A motor latch holds down the robot's lid, and someone will try to force it. This part carries the latch on the front of a bulkhead. The worst pull is 500 N straight up, at x 283, y 0.

Coordinates are in mm: x forward, y left, z up from the ground. The bulkhead's front face is at x 243. It is only 1.2 mm aluminium, but a stiff rail runs behind its top edge. M4 threads are at y -28: two in the bulkhead at z 440 and 486, and one in the rail at z 531.8.

The latch case is 16 mm wide, centred on y 0. Its right side has M4 threads at x 272 and 304, z 464. The space is sheltered but can be damp. One per robot, 40 a year.

The pull must end in the rail, not in thin sheet. The back plate therefore runs up to z 538 and takes the rail's screw as well as the two in the bulkhead. One bend turns a leg forward along the right side of the latch case, where two screws hold it.

The load stands 40 mm ahead of the bulkhead, so it peels the foot of the 54 mm high leg away. With about 45 mm of effective height, that is 500 x 40 / 45 = 440 N. It acts in the middle of the leg's thickness, 15 mm from the edge of the screw heads. Taking 30 mm of width as working, 2 mm plate sees 440 x 15 / 20 mm³ = 330 MPa. S355 just carries that, with 7% to spare; 5052 sheet of the same thickness would yield.

The rail takes the lift, but not the tipping. That pulls the lower screws forward on the 1.2 mm bulkhead, with about 500 x 40 / 92 = 220 N if the one at z 440 takes it alone. The sheet will bow and may stay dented, so a first bracket must be pulled with 500 N on its real bulkhead and rail before the rest are made.

It is laser cut, bent once, tumbled and zinc plated.

The model, in FreeCAD:

```python
"""Latch bracket. Reaches up to the front rail, which takes the pull on the lid"""

import math

import FreeCAD as App
import Part
from FreeCAD import Vector

FRONT_X = 243
TOP_Z = 543
SHEET = 1.2
CLEAR = {2: 2.4, 2.5: 2.9, 3: 3.4, 4: 4.5, 5: 5.5, 6: 6.6, 8: 9}
LATCH_W = 16
LATCH_SHEET = 2
LATCH_SCREWS = [(272, 464), (304, 464)]
PROFILE = 20  # 20 x 20 with 6 mm slots
RAIL_Z = TOP_Z - SHEET - PROFILE / 2


def rounded_polygon(corners):
    """A flat face from (point, corner radius)."""
    pieces = []
    for i, (p, r) in enumerate(corners):
        if not r:
            pieces.append([p])
            continue
        back = (corners[i - 1][0] - p).normalize()
        ahead = (corners[(i + 1) % len(corners)][0] - p).normalize()
        half = back.getAngle(ahead) / 2
        setback = r / math.tan(half)
        middle = p + (back + ahead).normalize() * (r / math.sin(half) - r)
        pieces.append([p + back * setback, middle, p + ahead * setback])
    edges = []
    for i, piece in enumerate(pieces):
        edges.append(Part.LineSegment(pieces[i - 1][-1], piece[0]).toShape())
        if len(piece) == 3:
            edges.append(Part.Arc(*piece).toShape())
    return Part.Face(Part.Wire(edges))


def holes(d, places, direction, reach=10):
    """Drills for through holes, reach deep from the places along direction."""
    return [Part.makeCylinder(d / 2, reach, place, direction) for place in places]


def flange(a, b, up, t, length, angle=90, r=None):
    """A bend and its leg. a to b is where the bend starts on the outside of the sheet, up the side that it folds to; the leg leaves to the right of a to b, seen from up."""
    r = r or t
    along = (b - a).normalize()
    out = along.cross(up)
    center, axis = a + up * (t + r), along * -1
    bend = Part.Face(Part.makePolygon([a, b, b + up * t, a + up * t, a])).revolve(center, axis, angle)
    leg = rounded_polygon([(a, 0), (b, 0), (b + out * length, 3), (a + out * length, 3)])
    return bend.fuse(leg.extrude(up * t).rotated(center, axis, angle))


X = Vector(1, 0, 0)
Y = Vector(0, 1, 0)

LATCH_BRACKET_SCREWS = [Vector(FRONT_X + LATCH_SHEET, -28, z) for z in (440, 486)]
LATCH_RAIL_SCREW = Vector(FRONT_X + LATCH_SHEET, -28, RAIL_Z)
LATCH_SIDE_SCREWS = [Vector(x, -LATCH_W / 2 - LATCH_SHEET, z) for x, z in LATCH_SCREWS]

t, (low, high), (z0, z1) = LATCH_SHEET, (432, RAIL_Z + 6), (446, 500)
y = -LATCH_W / 2 - 2 * t

plate = rounded_polygon([(Vector(FRONT_X, v, z), 3) for v, z in [(y, low), (y, high), (-38, high), (-38, low)]])
bracket = plate.extrude(X * t)
bracket = bracket.fuse(
    flange(Vector(FRONT_X, y, z0), Vector(FRONT_X, y, z1), X, t, LATCH_SCREWS[1][0] - FRONT_X + 5)
).removeSplitter()
bracket = bracket.cut(
    holes(CLEAR[4], [*LATCH_BRACKET_SCREWS, LATCH_RAIL_SCREW], X * -1, 3)
    + holes(CLEAR[4], LATCH_SIDE_SCREWS, Y, 3)
)

result = bracket
Part.show(result)
```
